- Joins the upper arm's tube to the elbow housing of a robot.
- Datum: the housing's face, Ø156. It has a Ø108 bore, twelve M6 threads on 134 in metal 14 thick, and a Ø5 dowel at radius 67, midway between two of the threads.
- The tube: Ø120 outside, its end bored to 113 for 61 mm. It has eight Ø5.5 holes 44 from its end and a 5 mm wide slot, open at the end and 11.5 deep, that sets its angle. The slot and one of the holes lie in line with the dowel.
- A collar slides over the tube and hides the joint.
- Cables and a hose run through the middle.
- Load: 840 N m of bending, the elbow's peak, reversing.
- The link must come off the housing again with hand tools, from the tube's side.
- 200 a year.

The screws must be reached with the tube in place, so they sit outside it. On the 134 circle the M6 heads clear the Ø120 tube by 2 mm. They are sunk 6.5 mm into a flange 12 thick, out of the collar's way. The bending adds 4 × 840 / (12 × 0.134) = 2.1 kN to the hardest pulled screw, well under its preload.

A spigot of Ø112.9 goes 59 mm into the tube with a glue gap of 0.05 mm all round. The bond then sees 840,000 / (π × 56.5² × 59) = 1.4 MPa. Eight radial M5 threads in its 7.5 mm wall back the glue up, and a reamed hole takes the pin that finds the tube's slot.

A pilot of Ø107.88, 4 long, centres it in the housing. All of this is round, so it is turned from 6061 and then drilled. The Ø98 bore leaves ample room for the cables.

The model, in OpenSCAD:

```openscad
// Upper arm tube flange.

$fn = 96;
eps = 0.01;

EDGE = 0.5;  // lead-in chamfer
PORT_PLAY = 0.12;  // the pilot is this much under the port's bore, which is milled
BOND = 0.1;  // glue gap on the diameter

// The elbow's port: screw circle, pilot bore and a dowel on its +x side
port_screws = 12;
port_screw_circle = 134;
port_screw_start = 15;
port_clearance = 6.6;  // M6
port_counterbore = 11;
port_counterbore_depth = 6.5;
port_bore = 108;
pilot_length = 4;
dowel = 5;
dowel_x = 67;

TUBE_SCREWS = 8;
TUBE_SCREW = 5;
TUBE_SKIM = 1;  // a tube's ends are faced, and bored this much over the extruded size
SPIGOT_PAST_SCREWS = 15;
TUBE_PIN = 5;
TUBE_PIN_Z = 8;

// The tube's end; z runs from the port's face into the tube
UPPER_TUBE = 120;
UPPER_WALL = 4;
flange_d = 156;
flange = 12;
spigot_bore = 98;
screws_z = 56;
z_end = screws_z + SPIGOT_PAST_SCREWS;
bored = UPPER_TUBE - 2 * UPPER_WALL + TUBE_SKIM;

pilot = (port_bore - PORT_PLAY) / 2;
spigot = (bored - BOND) / 2;
bore = spigot_bore / 2;
wall = (bored - spigot_bore) / 2;

// Half section, as [radius, z]; a third number on a corner is its chamfer
profile = [
    [bore, -pilot_length, 1],
    [pilot, -pilot_length, EDGE],
    [pilot, 0],
    [flange_d / 2, 0, EDGE],
    [flange_d / 2, flange, EDGE],
    [spigot, flange],
    [spigot, z_end, 1],
    [bore, z_end, 1]
];

function xy(p) = [p[0], p[1]];
function toward(a, b, distance) =
    xy(a) + (xy(b) - xy(a)) * distance / norm(xy(b) - xy(a));

// The corners of a turned profile, with their chamfers.
function broken(profile) = let (n = len(profile)) [
    for (i = [0 : n - 1])
        let (
            corner = profile[i],
            before = profile[(i + n - 1) % n],
            after = profile[(i + 1) % n]
        )
        each len(corner) == 2
            ? [corner]
            : [toward(corner, before, corner[2]), toward(corner, after, corner[2])]
];

// A hole down from z = 0
module drill(d, depth, through = true) {
    bottom = depth + (through ? 0.9 : 0);
    translate([0, 0, -bottom])
        cylinder(d = d, h = bottom + eps);
}

// A hole from outside towards the axis
module radial(radius, z, d, depth, angle = 0) {
    rotate([0, 0, angle])
        translate([radius, 0, z])
            rotate([0, 90, 0])
                drill(d, depth);
}

module port_holes() {
    translate([0, 0, flange]) {
        // Clearance holes for a circle of screws, with the heads sunk
        for (k = [0 : port_screws - 1])
            rotate([0, 0, port_screw_start + k * 360 / port_screws])
                translate([port_screw_circle / 2, 0, 0]) {
                    drill(port_clearance, flange);
                    drill(port_counterbore, port_counterbore_depth, through = false);
                }
        translate([dowel_x, 0, 0])
            drill(dowel, flange);
    }
}

module tube_holes() {
    for (k = [0 : TUBE_SCREWS - 1])
        radial(bored / 2, screws_z, TUBE_SCREW, wall, k * 360 / TUBE_SCREWS);
    radial(bored / 2, flange + TUBE_PIN_Z, TUBE_PIN, wall);
}

difference() {
    rotate_extrude($fn = 360)
        polygon(broken(profile));
    port_holes();
    tube_holes();
}
```
